Close the front of a small gear case and carry the front ends of its shafts. It holds grease in and curtain lint out.

Datum: x from the middle, y from the product's base, z forward. The frame that you close on has its face at z = 6.
- Pins, 2 mm, ending at z = 19.2: (3.7, 82.1), (-5.1, 90.9), (0, 105) and (0, 120). Gear tip radii there are 8.3, 9.9, 12.4 and 11.8. Hubs end at z = 17.1, the last one at 13.7.
- Motor shaft, 2 mm, at (8.3, 91.2), ending at z = 17. Its pinion has a tip radius of 2.7. The lid clears it and doesn't carry it.
- Flanged bush, 6 mm body, at (0, 138), with the back of its flange at z = 15.4. A 24.6 mm tyre turns there and leaves through the open top.
- Dowels, 2.5 mm, at (13.3, 126.5) and (13.3, 75), 7 mm high.
- 2.2 mm screws from the frame's side at (±13.3, 112.6) and (-11.6, 77.2).

Worst loads, when the tyre slips: 45 N at the last pin and 50 N at the bush. The housing leaves room up to z = 19.5, but two of its ribs bear on the lid at z = 18.8, at x = ±9.5 from y = 112.6 to 138. Its top wall is at y = 145.6 and, above y = 115, its side walls are at x = ±16.1. 100,000 a year.

Shaft positions must hold under load, so I mould the lid in glass-filled nylon, with 1.5 mm walls that pass the gear tips by about 0.5 mm.

The pin at (0, 120) bears the most. Its gear is short, so a boss comes down from the ceiling to z = 13.9, just in front of the hub. The pin is then held close to both faces of its gear instead of spanning to the ceiling.

All pin holes are 2.06 mm, a slip fit, because four tight pins would not enter together. The bush is pressed into a 5.95 mm hole with its flange against a boss, so the load can't push it out.

One dowel enters a round hole and the other a slot 0.4 mm longer along y, which absorbs the difference in moulded length. The dowels guide the lid before it meets the pins. Two of the three screw posts are merged with the rim, and one stands inside it.

The lid can't keep lint out or grease in at its open top, beside the tyre. The gear on the wheel reaches y = 145.4, past the lid's edge at 145.2, so there is no room for a roof. The housing's top wall must serve as one: its opening must end 0.8 mm in front of the tyre instead of 1.4 mm. Fine lint will still get in. The wheel's gear and the one at (0, 120), which runs 0.5 mm in front of the tyre, get only a thin film of grease, to keep it off the tyre.

CAD program (CadQuery, mm):

```python
"""Gear lid."""

import math
import cadquery as cq

FRONT, REAR = 1, -1
DRAFT, RIB_DRAFT = 1, 0.6  # the small radii at the roots of ribs and bosses are left off
TIGHT = 0.05  # of a press fit in plastic
LEAD = 0.3  # lead-in chamfers
HEIGHT, WIDTH = 148, 70
DEPTH = 43
SCREW_PILOT = 1.8
SCREW_BOSS = 4.6
WHEEL_D, WHEEL_PROUD = 24, 2
WHEEL_Y = HEIGHT + WHEEL_PROUD - WHEEL_D / 2
BUSH_OD = 6
BUSH_T = 1.5
BUSH_BOSS = 9
BUSH_FACES = {FRONT: 13.9, REAR: -9.9}
STAGES = [(0.4, 11, 40, 243), (0.5, 12, 38, 135), (0.5, 12, 48, 70), (0.6, 12, 38, 90), (0.6, 38, 22, 90)]
GEAR_ENDS = (9.3, 17.1)
IDLER_ENDS, IDLER_BOSS = (GEAR_ENDS[0], 13.7), 4.5  # its pin bears the most, so the lid comes down to it
PIN_D = 2
PIN_BOSS = 5
GEAR_PLAY = 0.2
PIN_SLIP = 0.06
PLATE = 1.5
FRAME_BACK, LID_TOP, LID_PADS = 4.5, 18.8, 19.3
FRAME_FACE = FRAME_BACK + PLATE
CASE_HALF, CASE_LEFT, CASE_BOTTOM, CASE_TOP, CASE_STEP, CASE_R = 14.5, -17.1, 71.6, 145.2, (98, 104), 5
LID_SCREWS = [(-13.3, 112.6), (13.3, 112.6), (-11.6, 77.2)]
DOWELS = [(13.3, 126.5), (13.3, 75)]
DOWEL_D = 2.5
DOWEL_BOSS = 4.9
DOWEL_PLAY, DOWEL_SLOT = 0.15, 0.4  # the lower one stands in a slot


def tan(degrees):
    return math.tan(math.radians(degrees))


def polar(radius, degrees):
    return radius * math.cos(math.radians(degrees)), radius * math.sin(math.radians(degrees))


def gear_axes():
    """Motor, three compound gears, idler and wheel."""
    axes = [(0, WHEEL_Y)]
    for module, driver, driven, way in reversed(STAGES):
        dx, dy = polar(module * (driver + driven) / 2, way)
        axes = [(axes[0][0] - dx, axes[0][1] - dy)] + axes
    return axes


AXES = gear_axes()
PINS_AT = AXES[1:-1]
WHEEL_AT = AXES[-1]


def drafted(outline, tip):
    """A flat outline, true at the level of its root, that narrows toward its tip."""
    return outline.extrude(tip - FRAME_FACE, taper=RIB_DRAFT)


def peg(places, d, root, tip, draft=RIB_DRAFT):
    """Round bosses or holes of diameter d at the level of the tip, wider toward the root."""
    high = abs(tip - root)
    foot, way = cq.Vector(0, 0, root), cq.Vector(0, 0, math.copysign(1, tip - root))
    if draft:
        solid = cq.Solid.makeCone(d / 2 + high * tan(draft), d / 2, high, foot, way)
    else:
        solid = cq.Solid.makeCylinder(d / 2, high, foot, way)
    return cq.Workplane("XY").pushPoints(places).eachpoint(lambda loc: solid.moved(loc))


def hole(body, places, d, mouth, end, draft=0, lead=0):
    """Holes of diameter d at the mouth, with a lead-in there."""
    body = body.cut(peg(places, d - 2 * abs(end - mouth) * tan(draft), mouth, end, draft))
    if lead:
        body = body.cut(peg(places, d - lead, mouth, mouth + math.copysign(1.5 * lead, end - mouth), 45))
    return body


def case_outline(inset=0):
    """Open at the top, where the wheel leaves it: it is cut off there afterwards."""
    points = [(CASE_LEFT, CASE_BOTTOM), (CASE_HALF, CASE_BOTTOM), (CASE_HALF, HEIGHT + 10), (-CASE_HALF, HEIGHT + 10),
              (-CASE_HALF, CASE_STEP[1]), (CASE_LEFT, CASE_STEP[0])]
    wire = cq.Wire.makePolygon([cq.Vector(x, y, FRAME_FACE) for x, y in points], close=True)
    wire = wire.fillet2D(CASE_R, [v for v in wire.Vertices() if v.Center().y < HEIGHT])
    case = cq.Workplane("XY").add(wire).toPending()
    if inset:
        case = case.offset2D(-inset, "intersection")
    return case


def cut_off_top(body, parting):
    """Trims the case under the housing's top wall, with draft to both sides of its parting."""
    fall = DEPTH * tan(DRAFT)
    top = (
        cq.Workplane("ZY")
        .polyline([(parting - DEPTH, CASE_TOP - fall), (parting, CASE_TOP), (parting + DEPTH, CASE_TOP - fall),
                   (parting + DEPTH, 2 * HEIGHT), (parting - DEPTH, 2 * HEIGHT)])
        .close()
        .extrude(WIDTH, both=True)
    )
    return body.cut(top)


def make_gear_lid():
    ceiling, seat, idler = LID_TOP - PLATE, BUSH_FACES[FRONT] + BUSH_T, IDLER_ENDS[1] + GEAR_PLAY
    room = (
        drafted(case_outline(PLATE), ceiling)
        .cut(peg(LID_SCREWS, SCREW_BOSS, ceiling, FRAME_FACE))
        .cut(peg(DOWELS, DOWEL_BOSS - 0.1, ceiling, FRAME_FACE))
        .cut(peg([WHEEL_AT], BUSH_BOSS, ceiling, seat))
        .cut(peg(PINS_AT[-1:], IDLER_BOSS, ceiling, idler))
    )
    lid = (
        drafted(case_outline(), LID_TOP)
        .union(peg(LID_SCREWS, SCREW_BOSS + 0.1, FRAME_FACE, LID_TOP))
        .union(peg(DOWELS, DOWEL_BOSS - 0.2, FRAME_FACE, LID_TOP))
        .union(peg(PINS_AT, PIN_BOSS, LID_TOP, LID_PADS, DRAFT))
        .cut(room)
    )
    lid = cut_off_top(lid, FRAME_FACE)
    lid = hole(lid, [WHEEL_AT], BUSH_OD - TIGHT, seat, LID_TOP, lead=LEAD)
    lid = hole(lid, PINS_AT[:-1], PIN_D + PIN_SLIP, ceiling, LID_PADS, lead=LEAD)
    lid = hole(lid, PINS_AT[-1:], PIN_D + PIN_SLIP, idler, LID_PADS, lead=LEAD)
    lid = hole(lid, DOWELS[:1], DOWEL_D + DOWEL_PLAY, FRAME_FACE, ceiling - 0.5, RIB_DRAFT, LEAD)
    slot = (
        cq.Workplane("XY", origin=(0, 0, FRAME_FACE))
        .center(*DOWELS[1])
        .slot2D(DOWEL_SLOT + DOWEL_D + DOWEL_PLAY, DOWEL_D + DOWEL_PLAY, 90)
    )
    lid = lid.cut(drafted(slot, ceiling - 0.5))
    return hole(lid, LID_SCREWS, SCREW_PILOT, FRAME_FACE, ceiling - 0.5, RIB_DRAFT, LEAD)


result = make_gear_lid()
```
